A motor's plug sits inside the wrist of a heavy robot. Fitters reach it through a hand hole, which this part closes.

- Hand hole: 120 mm square, with corners of 20 mm radius.
- Round it lies a machined square pad, 178 mm across, 208 mm from the wrist's bending axis. Casting draft narrows it to 173 mm at its two ends along that axis.
- The hole's centre lies 20 mm to one side of the bending axis, toward the robot's elbow.
- Four M8 threads, 17 deep, at the corners of a 146 mm square about the hole's centre.
- The wrist swings past a fixed motor. Nothing may stand more than 320 mm from the bending axis.
- It keeps out dust and coolant mist, with sealant on the joint. There is no pressure inside.
- It is handled with bare hands and may be dropped.
- Three needed each year.

With no pressure and a flat seat, a flat plate is all that is needed. S355, 6 mm thick, stays flat between screws 146 mm apart and survives a fall.

At 170 mm square it overlaps the hand hole by 25 mm on every side, which gives the sealant a broad land, and it stays 2 to 4 mm inside the pad's edge. The corners are rounded to 12 mm.

Four 9 mm holes take the M8 screws. Their heads stand on top. The farthest point is then about 243 mm from the bending axis, so they needn't be sunk.

It is laser cut in one pass. Tumbling takes the sharp edges off for bare hands, and it is painted with the wrist.

CAD program (OpenSCAD, mm):

```openscad
// Wrist hatch. It seats on the pad at z = 0, centred on the hand hole; the bending axis runs along y, at x = -20 and z = -208.

$fn = 96;

CLEARANCE = 9; // for M8
HATCH_SIDE = 170;
HATCH_T = 6;
HATCH_CORNER = 12; // radius, and the screws' distance from the sides
eps = 1;

module corners(x, y) {
    for (i = [-1, 1], j = [-1, 1])
        translate([i * x, j * y]) children();
}

module plate() {
    inset = HATCH_SIDE / 2 - HATCH_CORNER;
    difference() {
        linear_extrude(HATCH_T)
            hull()
                corners(inset, inset) circle(r = HATCH_CORNER);

        // screw holes
        corners(inset, inset)
            translate([0, 0, -eps])
                cylinder(d = CLEARANCE, h = HATCH_T + 2 * eps);
    }
}

plate();
```
